Half of a battery case's front is closed by this door; an identical one, turned half round, closes the other half. Datum: x from the case's centre, z from mid-height, y forward from the frame's face.

- Window: x 8.5 to 206.5, z -60.5 to 59, in a 1.2 mm frame.
- Two M4 thumb screws at x 0, z ±49, serve both doors. Their 16 mm heads back off 9.8 mm and stay on the case.
- Bezel hooks occupy the frame's outer edge beyond x 209, z ±29 to ±49.
- Module handles end 1.5 mm behind the door, which must keep two 18 kg modules from sliding out.
- 40 mm are free in front.
- Battery gas must escape.
- Removed by hand, without tools. The door is earthed through the screws.
- 8,000 a year.

Since the screws stay on the case, the door hooks in at its outer edge and slides under the heads. It is 2 mm DC01, turret punched, folded and powder coated, with bare lands under the screws.

Three tongues, bent back 30 degrees, go behind the frame. Gaps between them leave the bezel's hooks free. The door comes off along the same 30 degrees. The keyholes open 7.7 mm from the centre, so a head of 8 mm radius needs 15.7 mm of travel. That lifts the door 9.1 mm, less than the 9.8 mm the screws back off.

The inner edge is stepped, reaching x -0.5 in one half and 4.3 in the other. Two turned doors therefore interlock, and each head clamps both. Lips 11 mm deep stiffen top and bottom. A field of 216 holes of 4 mm vents the gas.

CAD program (FreeCAD, mm):

```python
"""Door."""

import FreeCAD as App
import Part
from FreeCAD import Vector
from math import cos, radians, sin, tan

T = 1.2
M4_CLEAR = 4.5
WINDOW_X = 206.5
DOOR_NUT = 49
DOOR_T, DOOR_H, DOOR_LIP, DOOR_LIP_X, DOOR_ANGLE = 2, 122, 11, (42, 184), 30
DOOR_EDGE, KEYHOLE_X = (-0.5, 4.3), (7.7, 36)  # inner edge at the screw it hangs on and at the other; opening for a head
DOOR_TONGUES, TONGUE_L = [(-58.5, -50.5), (-26, 26), (50.5, 58.5)], 12  # the outer two fill the window's height
VENT_D, VENT_PITCH, VENT_COUNT, VENT_X = 4, 8, (18, 12), 112
THUMB_HEAD = 16


def block(x, y, z):
    """A box between the given limits."""
    return Part.makeBox(x[1] - x[0], y[1] - y[0], z[1] - z[0], Vector(x[0], y[0], z[0]))


def folded(box, radius):
    """The box with its two edges along X at the lowest Y rounded."""
    y_min = box.BoundBox.YMin
    edges = [e for e in box.Edges if e.BoundBox.XLength > 1 and e.BoundBox.YMax - y_min < 0.01]
    return box.makeFillet(radius, edges)


t, half, slope = DOOR_T, DOOR_H / 2, radians(DOOR_ANGLE)
knee = WINDOW_X - (T + t / 2) / tan(slope) - (t / 2 + 0.2) / sin(slope)
root = knee - 2 * t

# channel with a lip at top and bottom, folded at inner radius t
door = folded(block(DOOR_LIP_X, (0, DOOR_LIP), (-half, half)), 2 * t).cut(
    folded(block(DOOR_LIP_X, (t, DOOR_LIP), (t - half, half - t)), t)
)
door = door.fuse(block((DOOR_EDGE[0], root), (0, t), (2 * t - half, half - 2 * t)))
for ends in ((DOOR_EDGE[0], DOOR_LIP_X[0] - t), (DOOR_LIP_X[1] + t, root)):  # they lie on sill and header
    door = door.fuse(block(ends, (0, t), (-half, half)))
door = door.removeSplitter()
door = door.cut(block(DOOR_EDGE, (0, t), (-half, t)))  # passes the other door's edge
for z in (-DOOR_NUT, DOOR_NUT):
    door = door.cut(block((DOOR_EDGE[0], KEYHOLE_X[0]), (0, t), (z - M4_CLEAR / 2, z + M4_CLEAR / 2)))
    door = door.cut(block(KEYHOLE_X, (0, t), (z - THUMB_HEAD / 2 - 0.4, z + THUMB_HEAD / 2 + 0.4)))

# tongues, bent back about a centre behind the sheet
bend_x = knee - 1.5 * t * tan(slope / 2)
tip_x, tip_y = knee + TONGUE_L * cos(slope), t / 2 - TONGUE_L * sin(slope)
across_x, across_y = t / 2 * sin(slope), t / 2 * cos(slope)


def on_bend(radius, angle):
    return Vector(bend_x + radius * sin(angle), -t + radius * cos(angle), 0)


root_back, root_front = Vector(root, 0, 0), Vector(root, t, 0)
bend_back, bend_front = Vector(bend_x, 0, 0), Vector(bend_x, t, 0)
tip_front = Vector(tip_x + across_x, tip_y + across_y, 0)
tip_back = Vector(tip_x - across_x, tip_y - across_y, 0)
outline = [
    Part.LineSegment(root_back, root_front),
    Part.LineSegment(root_front, bend_front),
    Part.Arc(bend_front, on_bend(2 * t, slope / 2), on_bend(2 * t, slope)),
    Part.LineSegment(on_bend(2 * t, slope), tip_front),
    Part.LineSegment(tip_front, tip_back),
    Part.LineSegment(tip_back, on_bend(t, slope)),
    Part.Arc(on_bend(t, slope), on_bend(t, slope / 2), bend_back),
    Part.LineSegment(bend_back, root_back),
]
profile = Part.Face(Part.Wire([curve.toShape() for curve in outline]))

for span in DOOR_TONGUES:
    tongue = profile.translated(Vector(0, 0, span[0])).extrude(Vector(0, 0, span[1] - span[0]))
    door = door.fuse(tongue)
door = door.removeSplitter()

vents = [
    Part.makeCylinder(
        VENT_D / 2,
        3 * t,
        Vector(
            VENT_X + (i - (VENT_COUNT[0] - 1) / 2) * VENT_PITCH,
            -t,
            (j - (VENT_COUNT[1] - 1) / 2) * VENT_PITCH,
        ),
        Vector(0, 1, 0),
    )
    for i in range(VENT_COUNT[0])
    for j in range(VENT_COUNT[1])
]
door = door.cut(vents)

result = door
Part.show(result)
```
